- Sits behind the rear bearing of a servo motor. It backs the spring that preloads the bearing and anchors the encoder against turning.
- Datum: the rear face of the bearing's carrier, centred on the shaft.
- Carrier: three M4 threads on a 62 circle at 90°, 210° and 330°.
- Wave spring: 46.6 outside, 39.2 inside, lying in front of the datum; 90 N.
- Shaft: 20 across, passing through to 1.8 behind the datum. Its circlip, 27 over the lugs, lies 1 in front.
- Encoder spring leaf: 0.3 thick, two feet 9 wide on the rear side at y = 0, reaching out to x = ±35.5, each held by an M3 x 4 screw at x = ±31. The leaf's height fixes the rear side at 4 behind the datum.
- Room: 90 across.
- 3,000 a year.

This is a flat ring with five holes, so it is laser cut from S235 sheet, tapped, and zinc plated against rust. No tool has to be bought.

The 32 mm bore passes the shaft and leaves 2.5 mm round the circlip. It still puts 3.6 mm of metal inside the spring's inner edge, so the spring bears on a full face.

The outside is 74 mm. That carries the leaf's feet with 1.2 mm to spare at their corners and leaves 3.75 mm of metal outside the 4.5 mm screw holes.

The 4 mm thickness brings the rear side to the height that the leaf needs. It also takes the M3 screws: they enter 3.7 mm, about seven turns, and do not come out in front. Steel holds such short threads better than aluminium. Against 90 N the plate is far stiffer than it needs to be.

CAD program (CadQuery, mm):

```python
"""Bearing cap. Presses the wave spring and anchors the encoder."""

import math
import cadquery as cq

CLEAR = {3: 3.4, 4: 4.5, 5: 5.5}


def polar(r, angle):
    return (r * math.cos(math.radians(angle)), r * math.sin(math.radians(angle)))


CAP_D, CAP_BORE, CAP_T, CAP_CIRCLE = 74, 32, 4, 62
CAP_SCREWS = [polar(CAP_CIRCLE / 2, a) for a in (90, 210, 330)]
SUPPORT_SPAN = 62
SUPPORT_SCREWS = [(side * SUPPORT_SPAN / 2, 0) for side in (-1, 1)]

cap = (
    cq.Workplane("XY")
    .circle(CAP_D / 2)
    .circle(CAP_BORE / 2)
    .pushPoints(CAP_SCREWS)
    .circle(CLEAR[4] / 2)
    .pushPoints(SUPPORT_SCREWS)
    .circle(3 / 2)
    .extrude(CAP_T)
)

result = cap
```
